- This wall bounds the right side of a disk drawer's middle channel and holds up the thin floor there: 185 N, spread along its length.
- Datum: centreline x, front face y, drawer's bottom z.
- Channel: 53 mm clear, so the wall's inner face is at x 26.5. Ahead of y 43 the channel narrows to a nose.
- Front support: a brace with its back at y 2, above z 148.5, with 3.3 mm holes at x 0, z 156 and 165.
- Rear support: a supply cage with M3 threads at y 520 and 625, z 37.6 and 147.6.
- Below: a circuit board, top at z 7, over M3 standoffs at x 20.5 (y 54, 106, 310, 360, 530, 625) and x 33.5 (y 178.5, 289.5, 400.5).
- Five dividers meet the outer face from y 148.5, every 111 mm. Their tabs are 3.2 x 4 at z 22 and 106, and 5 x 6 at z 158.
- Two cross sheets 1 mm thick drop into the top edge at y 46.9 and 369.1, 4 mm deep.
- A cover over the channel lays a flat ear, 8 mm long and 1 mm thick, in the top edge at y 497, flush with it.
- Lid above z 172; rear wall at y 649; fan bulkhead on top, with a 3.3 mm hole at x 34, y 603.8.
- 4,000 a year.

The wall is a beam on edge: 1 mm galvanised sheet, 163 mm high. Over at most 623 mm, from the brace to the cage's last screws, 185 N gives 185 x 623 / 8 = 14,400 Nmm, or under 5 MPa. The channel's height sets its depth, not strength.

Feet folded from the lower edge stand on the board, and nine screws through them lift the floor. Three long feet point into the channel. Three short ones, 24 mm long, point outward under the disks.

At the front the wall slants in to form the nose, and an 18 mm high strip runs on to the brace, where two rivets hold it. This strip is the weakest section and needs a load test. At the rear it is screwed to the cage.

Slots 0.3 mm larger than the dividers' tabs locate them without fasteners, and open notches take the cross sheets and the cover's ear from above. A tab folded outward at the top, at y 604, ties in the fan bulkhead.

Laser and brake suit 4,000 a year, since a die this long would not pay.

CAD program (FreeCAD, mm):

```python
"""Right channel wall."""

import math

import FreeCAD as App
import Part
from FreeCAD import Vector

T = 1  # galvanised sheet; every inside bend radius is one thickness
BACK = 650
TOP = 172
RIVET_HOLE = 3.3
SCREW_HOLE = 3.4
PLAY = 0.3
BOARD_Z = 5
BOARD_T = 2
DECK = BOARD_Z + BOARD_T
WALL_Z = DECK + 2 * T  # lower edge of the inner walls
CHANNEL = 26.5  # half the clear width of the centre channel
ROW = 111
FRONT_DIVIDERS = [15, 15 + ROW]
REAR_DIVIDERS = [148.5 + k * ROW for k in range(5)]
WEB = 1.6
CAP_W = 5
WEB_TABS, WEB_TAB, CAP_TAB_Z, CAP_TAB = (22, 106), 4, 158, 6
GRILLE_RIVETS = [(0, 165), (0, 156)]
NOSE_X, NOSE_Y, NOSE_BEND = 14, 13, 43
HANGER_Z, HANGER_H = 160, 18
DUCT_Y = REAR_DIVIDERS[2]
CROSS_FROM, CROSS_TO = FRONT_DIVIDERS[1] + 3, REAR_DIVIDERS[0] - 3
CROSS_Y = (CROSS_FROM + CROSS_TO) / 2
INLET_TIE_X = 34
REAR_TIE_Y = 2 * DUCT_Y - CROSS_Y
FOOT, FOOT_SCREW = 12, 7  # a foot's reach and its screw, from the wall's far face
CHANNEL_FEET, CHANNEL_SCREW_YS = ((48, 112), (304, 366), (515, 640)), (54, 106, 310, 360, 530, 625)
BAY_FOOT, BAY_FOOT_YS = 24, [y + 30 for y in REAR_DIVIDERS[:3]]  # feet under the innermost drives
MODULE_Y = 208
MODULE_END = 160.3
BULKHEAD_Y = MODULE_END + PLAY
COVER_TO = 505
EAR_TAB = 4
PSU_H = 73.5
CAGE_TOP = 168
CAGE_BAY = PSU_H + 0.4
CAGE_Z = CAGE_TOP - CAGE_BAY - 1.5 * T
CAGE_SCREWS = [(y, CAGE_Z + dz) for y in (520, 625) for dz in (-55, 55)]
FOOT_SCREWS = [(x, y) for x, ys in (
    (CHANNEL + T - FOOT_SCREW, CHANNEL_SCREW_YS), (CHANNEL + FOOT_SCREW, BAY_FOOT_YS)) for y in ys]


def at_x(x):
    return App.Placement(Vector(x, 0, 0), App.Rotation(Vector(1, 1, 1), 120))


def at_y(y):
    return App.Placement(Vector(0, y, 0), App.Rotation(Vector(1, 0, 0), 90))


def at_z(z):
    return App.Placement(Vector(0, 0, z), App.Rotation())


def drill(plane, points, d, depth=8):
    """Round holes, as deep on either side of the plane."""
    holes = Part.makeCompound([Part.makeCylinder(d / 2, depth, Vector(x, y, -depth / 2)) for x, y in points])
    holes.Placement = plane
    return holes


def windows(plane, points, w, h, depth=8):
    """Rectangular holes, as deep on either side of the plane."""
    holes = Part.makeCompound(
        [Part.makeBox(w, h, depth, Vector(x - w / 2, y - h / 2, -depth / 2)) for x, y in points])
    holes.Placement = plane
    return holes


def folded(plane, path, length, t=T):
    """Sheet folded once along the path of its middle, as wide on either side of the plane."""
    start, corner, end = (Vector(x, y, -length / 2) for x, y in path)
    u, v = (corner - start).normalize(), (end - corner).normalize()
    half = u.getAngle(v) / 2
    setback = 1.5 * t * math.tan(half)
    m, n = Vector(-u.y, u.x, 0) * (t / 2), Vector(-v.y, v.x, 0) * (t / 2)
    middle = [(start, m), (corner - u * setback, m), (corner + v * setback, n), (end, n)]
    left = [p + s for p, s in middle]
    right = [p - s for p, s in middle]
    inward = (v - u).normalize()
    centre = corner + inward * (1.5 * t / math.cos(half))

    def bend(a, b):
        return Part.Arc(a, centre - inward * centre.distanceToPoint(a), b)

    outline = [
        Part.LineSegment(left[0], left[1]),
        bend(left[1], left[2]),
        Part.LineSegment(left[2], left[3]),
        Part.LineSegment(left[3], right[3]),
        Part.LineSegment(right[3], right[2]),
        bend(right[2], right[1]),
        Part.LineSegment(right[1], right[0]),
        Part.LineSegment(right[0], left[0]),
    ]
    sheet = Part.Face(Part.Wire([c.toShape() for c in outline])).extrude(Vector(0, 0, length))
    sheet.Placement = plane
    return sheet


x, foot, front = CHANNEL + T / 2, DECK + T / 2, 2.5 * T
slant = [(NOSE_X + (y - NOSE_Y) * (x - NOSE_X) / (NOSE_BEND - NOSE_Y), y) for y in (front, NOSE_Y + 5)]

wall = folded(at_z((WALL_Z + TOP) / 2), [(NOSE_X, NOSE_Y), (x, NOSE_BEND), (x, BACK - 2 * T)], TOP - WALL_Z)
wall = wall.fuse(folded(at_z(HANGER_Z), [(-5, front), *slant], HANGER_H))
wall = wall.cut(drill(at_y(front), GRILLE_RIVETS, RIVET_HOLE, 2 * T))
for start, end in CHANNEL_FEET:
    wall = wall.fuse(
        folded(at_y((start + end) / 2), [(x, WALL_Z + 3), (x, foot), (CHANNEL + T - FOOT, foot)], end - start))
for y in BAY_FOOT_YS:
    wall = wall.fuse(folded(at_y(y), [(x, WALL_Z + 3), (x, foot), (CHANNEL + FOOT, foot)], BAY_FOOT))
wall = wall.cut(drill(at_z(DECK), FOOT_SCREWS, SCREW_HOLE, 4))

# tab under the fan bulkhead
wall = wall.cut(windows(at_x(x), [(REAR_TIE_Y, TOP)], 14 + 2 * T, 6))
wall = wall.fuse(
    folded(at_y(REAR_TIE_Y), [(x, TOP - 6), (x, TOP - T / 2), (INLET_TIE_X + 6, TOP - T / 2)], 14))
wall = wall.cut(drill(at_z(TOP), [(INLET_TIE_X, REAR_TIE_Y)], RIVET_HOLE))

# the slots that take the tabs of dividers and their caps
wall = wall.cut(
    windows(at_x(x), [(y, z) for y in REAR_DIVIDERS for z in WEB_TABS], 2 * WEB + PLAY, WEB_TAB + PLAY))
wall = wall.cut(windows(at_x(x), [(y, CAP_TAB_Z) for y in REAR_DIVIDERS], CAP_W + PLAY, CAP_TAB + PLAY))
wall = wall.cut(drill(at_x(x), CAGE_SCREWS, SCREW_HOLE))

# notches for the cross sheets and, last, for the cover's ear
ears = [(y, TOP) for y in (MODULE_Y - BULKHEAD_Y - T / 2, MODULE_Y + BULKHEAD_Y + T / 2)]
wall = wall.cut(windows(at_x(x), ears, T + PLAY, 2 * EAR_TAB + PLAY))
wall = wall.cut(windows(at_x(x), [(COVER_TO - 8, TOP)], 8 + PLAY, 2 * T))

result = wall.removeSplitter()
Part.show(result)
```
